A rubber-covered roller draws balls into a robot's hopper. This part is the roller's core.

- Datum: the roller's middle. A plug enters each end, 13.8 mm in diameter and 12 mm long, and its head stops at 90 mm from the datum.
- Each plug has a 3 mm cross hole, 83 mm from the datum. The holes at both ends are parallel.
- A 104 mm length of rubber mat is rolled tightly round the middle.
- A servo, 111 mm from the datum, carries each end and drives it with up to 0.46 N m. If a ball jams, the mat's flap presses on it with about 22 N, 40 mm from the axis.
- The roller rides at the end of a long arm and lies on the balls by its own weight, so it should be light.
- One a year.

The loads are small and the mass hangs on a long arm, so this is a tube. In 6061-T6, 16 mm outside with a 1 mm wall, it weighs about 23 g; a solid bar of that diameter would weigh 98 g. Its 14 mm bore takes the plugs with 0.2 mm of clearance.

A jammed ball bends it with 22 × 222 / 4 = 1,220 N mm. The section modulus is 166 mm³, so the stress is about 7 MPa. At a plug's pin, 0.46 N m over 15 mm gives 31 N on 3 mm² of wall, or 10 MPa.

It is sawn to 180 mm from stock tube, and needs only two 3 mm cross holes. They are drilled in a jig, which keeps them parallel.

The model, in build123d:

```python
"""Sweeper tube."""

from build123d import *

PIN_D = 3
SWEEP_TUBE_D = 16
SWEEP_TUBE_Y = 90
PLUG_PIN = 7


def discs(diameter, points):
    with BuildSketch() as sketch:
        with Locations(*points):
            Circle(diameter / 2)
    return sketch.sketch


with BuildPart() as part:
    Cylinder(SWEEP_TUBE_D / 2, 2 * SWEEP_TUBE_Y)
    Hole(SWEEP_TUBE_D / 2 - 1)
    extrude(Plane.YZ * discs(PIN_D, [(0, s * (SWEEP_TUBE_Y - PLUG_PIN)) for s in (-1, 1)]), SWEEP_TUBE_D, both=True, mode=Mode.SUBTRACT)

result = part.part
```
